This pin locks the tilting head of a welding positioner to its stand. The operator pulls it out by hand, swings the head and pushes it back in.

Take the outer face of the stand's side plate as datum. The plate is 8 mm thick, then comes a 3 mm gap, then the head's cheek, also 8 mm. Both have a reamed 20 mm hole, 70 mm from the tilt axis. Behind the cheek there is free space. A 40 mm ball knob with an M10 thread, 18 mm deep, goes on the outer end.

The lock must hold 135 N m about the tilt axis. The head may stand a degree off when the pin goes in. Expect grinding dust. We need 300 a year.

135 N m at 70 mm is 1.9 kN across the pin. At 19.8 mm diameter that is 6 MPa in shear, so the holes set the diameter and strength does not. The 0.2 mm of play lets it slide by hand with some dust in the hole.

The body is 24 mm long. Full diameter runs for 19.5 mm, just past the cheek's inner face at 19 mm, so the pin bears right up to that face. The last 4.5 mm taper to 17.4 mm. That tip enters a 20 mm hole that is 1.3 mm out of line, which is about one degree at this radius.

The outer end is an M10 stub, 15 mm long with a relief at its root, so the knob seats on the shoulder. I turn it from C45 bar, cut the taper in a second chucking and blacken it.

The model, in build123d:

```python
"""Index pin."""

from build123d import *

INDEX_D = 20
PIN_L, PIN_THREAD, PIN_THREAD_L, PIN_TAPER_L, PIN_TIP_D = 24, 10, 15, 4.5, 17.4
PIN_PLAY = 0.2
PITCH = {3: 0.5, 4: 0.7, 5: 0.8, 6: 1, 8: 1.25, 10: 1.5, 12: 1.75, 16: 2}


def outline(corners, plane=Plane.XY):
    """A polygon; a third number rounds that corner."""
    if sum(a[0] * b[1] - a[1] * b[0] for a, b in zip(corners, [*corners[1:], corners[0]])) < 0:
        corners = corners[::-1]
    with BuildSketch() as sketch:
        Polygon(*[c[:2] for c in corners], align=None)
        for x, y, radius in (c for c in corners if len(c) == 3 and c[2]):
            fillet(sketch.vertices().sort_by_distance((x, y, 0))[0], radius)
    return plane * sketch.sketch


def half_section(*runs):
    """Runs of (diameter, z), to be revolved about Z."""
    return outline([(d / 2, z) for run in runs for d, z in run], Plane.XZ)


def threaded_end(d, pitch, root, length):
    """A thread that stands on a shoulder at z = root: relief, major diameter, chamfer."""
    relief_d, relief_l = d - 1.5 * pitch, 2 * pitch
    return [(relief_d, root), (relief_d, root + relief_l), (d, root + relief_l), (d, root + length - pitch * 0.75),
            (relief_d, root + length)]


PIN_OUTSIDE = [(PIN_TIP_D, -PIN_L), (INDEX_D - PIN_PLAY, PIN_TAPER_L - PIN_L), (INDEX_D - PIN_PLAY, 0),
               *threaded_end(PIN_THREAD, PITCH[PIN_THREAD], 0, PIN_THREAD_L)]

with BuildPart() as pin:
    revolve(half_section([(0, -PIN_L)], PIN_OUTSIDE, [(0, PIN_THREAD_L)]), Axis.Z)

result = pin.part
```
